Belt conveyors are tensioned and steered by shifting each end of the tail drum. This part carries one of the drum's bearings and slides along the conveyor's side rail.

From the drum's middle position, along the rail toward the drive:
- Travel: 6 mm either way.
- The drum's shaft, 12 mm, passes through.
- A flange bearing sits on the outside, with screw holes for M6 at 24 mm each side of the shaft.
- The rail has two M6 threads, at 52 and 72 mm.
- A fixed block has its face at 101 mm. Its M6 jack screw pushes along the rail, 6 mm above the rail's surface.
- The rail reaches 24 mm above and 36 mm below the shaft line, with a 25 mm hole round the shaft.
- On the shaft's other side, away from the drive, a cross rail of the cabinet's frame stands 40 mm from the shaft on one of the conveyors, from 3 mm above the shaft line upward.
- The belt pulls with up to 400 N.
- 480 a year, used on either side.

It is a flat plate, 127 by 42 mm, laser-cut from 8 mm S235, tapped and zinc-plated. Being symmetrical about the shaft's line, it serves both sides of a conveyor.

Thickness comes from two neighbours. The bearing's M6 screws thread straight into the plate, and the jack screw, 6 mm above the rail, needs an edge to push on.

One slot takes both clamping screws: 20 mm between them, 12 mm of travel and 6.6 mm of clearance make 38.6 mm. A single slot also guides the plate straight. The plate ends at 94 mm, which leaves 7 mm to the block, so the full 6 mm of slackening is usable. Tightening has its full 6 mm too: the other end is 33 mm from the shaft, which leaves 1 mm to the cabinet's cross rail at full travel, and 6 mm of steel beyond the bearing's thread. An end at 36 mm would meet the cross rail, at 40 mm, after 4 of the 6 mm.

Two M6 screws at about 5 kN each hold 2 × 5 kN × 0.15 = 1.5 kN by friction, well over the belt's 400 N. A 14 mm hole clears the shaft.

CAD program (build123d, mm):

```python
"""Tail plate. The shaft is at the origin, the drive lies toward -x, and z = 0 is the face on the rail."""

import functools
import math
from build123d import *

CLEAR = {3: 3.4, 4: 4.5, 5: 5.5, 6: 6.6, 8: 9, 10: 11, 12: 13.5, 16: 17.5}
ADD, CUT = Mode.ADD, Mode.SUBTRACT
CENTRE = [(0, 0)]
WAY = {"x": Vector(1, 0, 0), "y": Vector(0, 1, 0), "z": Vector(0, 0, 1)}


def across(axis, level):
    return {"x": Plane.YZ.offset(level), "y": Plane.XZ.offset(-level), "z": Plane.XY.offset(level)}[axis]


def both(size, middle=0):
    return middle - size / 2, middle + size / 2


def oblong(u0, u1, v0, v1):
    return [(u0, v0), (u1, v0), (u1, v1), (u0, v1)]


def grow(sketch, axis, start, end, mode=ADD, taper=0):
    way = WAY[axis] * math.copysign(1, end - start)
    faces = [face if face.normal_at().dot(way) > 0 else -face for face in sketch.faces()]
    extrude(faces, abs(end - start), dir=way, taper=taper, mode=mode)


def prism(axis, points, start, end, r=0, mode=ADD, taper=0):
    with BuildSketch(across(axis, start)) as outline:
        with BuildLine():
            Polyline(*points, close=True)
        make_face()
        if r:
            fillet(outline.vertices(), r)
    grow(outline.sketch, axis, start, end, mode, taper)


def turned(axis, profile, at=CENTRE, mode=ADD):
    """Revolves a profile of (radius, level) points about each point of at."""
    plane, solids = across(axis, 0), []
    for point in at:
        foot = plane.from_local_coords(point)
        corners = [foot + plane.x_dir * r + WAY[axis] * level for r, level in profile]
        solids.append(Solid.revolve(Face(Wire.make_polygon(corners)), 360, Axis(foot, WAY[axis])))
    add(solids, mode=mode)


def rod(axis, d, start, end, at=CENTRE, mode=ADD, taper=0):
    top = d / 2 - abs(end - start) * math.tan(math.radians(taper))
    turned(axis, [(0, start), (d / 2, start), (top, end), (0, end)], at, mode)


def hole(axis, d, start, end, at=CENTRE):
    rod(axis, d, start, end, at, CUT)


def slots(axis, length, width, start, end, at, angle=0):
    with BuildSketch(across(axis, start)) as outline:
        with Locations(*at):
            SlotOverall(length, width, rotation=angle)
    grow(outline.sketch, axis, start, end, CUT)


SMALL_DRIVE = (12, 6, 48, 8, 38, 22, 36, 120, (4, 4, 20, 2.5))  # flange of KFL001


def ears(drive, y=0):
    return [(x, y) for x in both(drive[2])]


TAIL_TAKE_UP, TAIL_PLATE, TAIL_PLATE_T, TAIL_SCREWS = 6, oblong(-94, 33, -21, 21), 8, [(-72, 0), (-52, 0)]  # each end of a tail drum shifts so far either way; the plate's end at 33 then stays 1 clear of the cabinet's cross rail


@functools.cache
def make_tail_plate():
    (first, _), (second, _) = TAIL_SCREWS
    with BuildPart() as plate:
        prism("z", TAIL_PLATE, 0, TAIL_PLATE_T, r=4)
        hole("z", SMALL_DRIVE[0] + 2, 0, TAIL_PLATE_T)
        hole("z", SMALL_DRIVE[1], 0, TAIL_PLATE_T, ears(SMALL_DRIVE))
        slots("z", second - first + 2 * TAIL_TAKE_UP + CLEAR[6], CLEAR[6], 0, TAIL_PLATE_T, [((first + second) / 2, 0)])
    return plate.part


result = make_tail_plate()
```
